The spinning mirror of a laser scanner needs a closed drum round it, 150 a year, for 3,000 rpm on dusty sites. From the mirror's centre, a carrier with a 31.97 mm spigot and a 56 mm disc closes one end at 20.5 mm and is held by four M3 screws on a 44 mm circle, 45 and 90 degrees to either side of the side window, while a fixed cover stands at 26 mm on the other side. The laser beam enters along the axis and leaves sideways in 5.6 mm tubes, which pass through 5.7 mm bores in the middle of two windows; the echo comes back through the glass round them. Each window is 34 mm across and 2 mm thick, the side one seated 20 mm from the axis, and both need 30 mm of clear view. The carrier is heavy on the side away from the side window, and the drum must balance the whole rotor.

Balance shapes this drum more than strength: at 8.8 m/s on its rim the stress is only about 0.2 MPa. I turn it from 6061-T6, 56 mm outside, 32 mm inside and 44.5 mm long. That leaves 2 mm to the cover at its free end.

The end window drops into a 34.2 mm recess, 2.2 mm deep, so it lies just below the face. The side opening is 30 mm wide, with a 34.2 mm flat seat for its window. Both windows are glued in, and each tube must be glued into its window too, which shuts the dust out.

The side opening takes metal from the side where the carrier is already light. I answer with five 9 mm blind holes, 41.6 mm deep, in the wall opposite. The 12 mm wall is there for them: it leaves 1.5 mm inside and outside each hole. They open toward the carrier's disc, which covers them, so the drum looks and runs smooth. Six M3 threads in the free end take set screws for the last trim; three of them meet the floors of balance holes and have only 2.9 mm of thread.

The part in build123d (millimetres):

```python
"""Rotor sleeve. The red drum round the mirror; five blind holes balance its side window, the beam's tubes, the carrier's wedge and the four screws."""

import math
from typing import NamedTuple
from build123d import *

UP = (0, 0, 1)
DOWN = (0, 0, -1)
FRONT = (0, -1, 0)
UNDER_TOP = (Align.CENTER, Align.CENTER, Align.MAX)
PITCH = {2.5: 0.45, 3: 0.5, 4: 0.7, 5: 0.8, 6: 1}
LEAD = 0.5
EDGE = 0.3


class Holes(NamedTuple):
    """Like holes: their mouths, the way into the piece, and kind: drill, flat, ream or tap."""
    places: list
    way: tuple
    d: float
    depth: float
    kind: str = "drill"
    blind: bool = False
    sink: float = 0

    @property
    def drilled(self):
        """How deep the drill's full diameter goes."""
        return self.depth + self.blind * (3 * PITCH[self.d] if self.kind == "tap" else 0)


class Turned(NamedTuple):
    """A round piece along z: contours as (diameter, z) points, grooves and inner reliefs as (diameter, from, to)."""
    outside: list
    inside: list = ()
    grooves: list = ()
    reliefs: list = ()


def stepped(*row, lead=LEAD, bore=False, sharp=None):
    """The contour z, diameter, z, diameter, ..., z, with a lead-in chamfer on each outside corner but the one at level sharp."""
    levels, sizes, sign, points = row[0::2], row[1::2], -1 if bore else 1, []
    for k, d in enumerate(sizes):
        first, last = (min(lead, max(sign * (d - sizes[n]), 0) / 6) if 0 <= n < len(sizes) else lead for n in (k - 1, k + 1))
        first, last = (round(c, 1) if c >= 0.25 and z != sharp else 0 for c, z in ((first, levels[k]), (last, levels[k + 1])))
        points += [(d - 2 * sign * first, levels[k]), (d, levels[k] + first)][not first:]
        points += [(d, levels[k + 1] - last), (d - 2 * sign * last, levels[k + 1])][:1 + bool(last)]
    return points


def circle_of(d, count, z, start=45):
    return [(d / 2 * math.cos(a), d / 2 * math.sin(a), z) for a in (math.radians(start + k * 360 / count) for k in range(count))]


ROTOR_D, ROTOR_END = 56, 24
MIRROR_D = 32
CARRIER_DISC = 3.5
SLEEVE_END = ROTOR_END - CARRIER_DISC
APERTURE, PORT_D, PORT_T, PORT_SEAT, PORT_PLAY = 30, 34, 2, 20, 0.2  # one window in the side and one in the end shut the mirror in
END_SEAT = PORT_T + PORT_PLAY - ROTOR_END
SLEEVE = Turned(stepped(-ROTOR_END, ROTOR_D, SLEEVE_END), stepped(-ROTOR_END, PORT_D + PORT_PLAY, END_SEAT, MIRROR_D, SLEEVE_END, lead=EDGE, bore=True))
SLEEVE_CIRCLE = 44
SLEEVE_TAPS = Holes(circle_of(SLEEVE_CIRCLE, 8, SLEEVE_END, 0)[:2] + circle_of(SLEEVE_CIRCLE, 8, SLEEVE_END, 135)[:2], DOWN, 3, 8, "tap", True)
BALANCE_STEP = 29
BALANCE_HOLES = Holes([circle_of(SLEEVE_CIRCLE, 1, SLEEVE_END, 270 + k * BALANCE_STEP)[0] for k in range(-2, 3)], DOWN, 9, 41.6, "flat", True)
SLEEVE_TRIM = Holes(circle_of(SLEEVE_CIRCLE, 6, -ROTOR_END, 30), UP, 3, 4, "tap", True)


def half_section(turned):
    """What a turned piece is revolved from."""
    out = [(d / 2, z) for d, z in turned.outside]
    back = [(d / 2, z) for d, z in reversed(turned.inside)] or [(0, out[-1][1]), (0, out[0][1])]
    reach = max(r for r, _ in out)
    with BuildSketch(Plane.XZ) as section:
        Polygon(*out, *back, align=None)
        for d, z0, z1 in turned.grooves:
            with Locations((d / 2, z0)):
                Rectangle(reach, z1 - z0, align=Align.MIN, mode=Mode.SUBTRACT)
        for d, z0, z1 in turned.reliefs:
            with Locations((0, z0)):
                Rectangle(d / 2, z1 - z0, align=Align.MIN, mode=Mode.SUBTRACT)
    return section.sketch


def drill(*patterns):
    """Sinks these holes into the piece that is being built."""
    for holes in patterns:
        with Locations(*[Plane(p, z_dir=-Vector(holes.way)) for p in holes.places]):
            Cylinder(holes.d / 2, holes.depth, align=UNDER_TOP, mode=Mode.SUBTRACT)
            if holes.drilled > holes.depth:
                Cylinder((holes.d - PITCH[holes.d]) / 2, holes.drilled, align=UNDER_TOP, mode=Mode.SUBTRACT)
            if holes.sink:
                Cone(holes.d / 2, holes.sink / 2, (holes.sink - holes.d) / 2, align=UNDER_TOP, mode=Mode.SUBTRACT)


with BuildPart() as sleeve:
    revolve(half_section(SLEEVE), Axis.Z)
    drill(Holes([(0, ROTOR_D / 2, 0)], FRONT, APERTURE, ROTOR_D / 2), Holes([(0, ROTOR_D / 2, 0)], FRONT, PORT_D + PORT_PLAY, ROTOR_D / 2 - PORT_SEAT))
    drill(SLEEVE_TAPS, BALANCE_HOLES, SLEEVE_TRIM)

result = sleeve.part
```
